- Four of these stand in each bay of a dry cabinet, on the side partitions, and let users move shelves without tools in steps of 30 mm or less.
- The shelf's side is 47.4 mm from the partition. A clip bridges 32.4 mm of that, from the upright's face to the shelf.
- The clip is 3.04 mm thick. Its hook is 11 mm high, reaches 6 mm behind the upright's face and drops 4.5 mm to lock. Its heel bears on the face down to 32 mm below the hook's seat and needs solid metal there.
- Each clip brings 62.5 N down, 33 mm from the face. Its hook pulls and its heel pushes with about 64 N. Two shelves make two clips on one upright.
- The lower bays are 659 mm high and the upper ones 678 mm; each doorway is 546 mm high.
- Dry nitrogen, dilute alcohol; static must drain through it.
- Yearly need: 2,400.

2,400 uprights with 21 slots each make 50,400 equal slots a year. A turret punch makes each with one hit of one tool, and a brake then folds the 1.21 mm stainless 304 to a channel. Bare steel also drains the shelves' charge.

- **Section.** The channel is 25 mm wide and 15 mm deep. That depth puts its face where the clip needs it and leaves the hook 9 mm clear of the partition.
- **Slots.** Each is 12 mm high, for the 11 mm hook, and 3.4 mm wide, for the 3.04 mm clip.
- **Pitch.** 24 mm meets the step asked for and leaves 12 mm strips between slots. The heel's lowest 8 mm lands on the second strip down. The length has room for one more slot at each end, but only 20 mm of face would lie below the lowest: the heel's last 12 mm would hang free, and hook and heel would carry 62.5 × 33 / 20 = 103 N instead of 64 N. So the row stops at 21, with 44 mm of solid face beyond it at both ends, and either end can go up.
- **Strength.** If one strip takes the hook's pull alone, across 22.6 mm between the flanges, it sees 64 × 22.6 / 4 / 2.93 mm³ = 123 MPa. Annealed 304 yields at about 205 MPa.
- **Length.** 580 mm fits the bay, and the slots cover 492 mm of its height.

CAD program (FreeCAD, mm):

```python
"""Upright, laid along x: its height runs along x, its slotted face lies on z = 0 and its flanges point to -z, toward the partition."""

import FreeCAD as App
import Part
from FreeCAD import Vector

T, BEND_R = 1.21, 1.6  # 18 gauge sheet and its inside bend radius
FOLD = T + BEND_R
UPRIGHT_W = 25
UPRIGHT_D = 15
UPRIGHT_L = 580
SLOT, SLOT_PITCH, SLOT_COUNT = (3.4, 12), 24, 21  # the plain ends give the last clip's heel its 32 mm of face


def rounded_block(length, width, bottom, top, radius):
    """A block along x, with its two long top edges rounded."""
    block = Part.makeBox(length, width, top - bottom, Vector(-length / 2, -width / 2, bottom))
    edges = [
        e for e in block.Edges
        if abs(e.CenterOfMass.x) < 1e-6 and abs(e.CenterOfMass.z - top) < 1e-6
    ]
    return block.makeFillet(radius, edges)


def channel(length, width, depth):
    outside = rounded_block(length, width, -depth, 0, FOLD)
    inside = rounded_block(length, width - 2 * T, -depth, -T, BEND_R)
    return outside.cut(inside)


upright = channel(UPRIGHT_L, UPRIGHT_W, UPRIGHT_D)

slot_w, slot_l = SLOT
slots = []
for i in range(SLOT_COUNT):
    x = (i - (SLOT_COUNT - 1) / 2) * SLOT_PITCH
    slots.append(Part.makeBox(slot_l, slot_w, 3 * T, Vector(x - slot_l / 2, -slot_w / 2, -2 * T)))

result = upright.cut(slots)
Part.show(result)
```
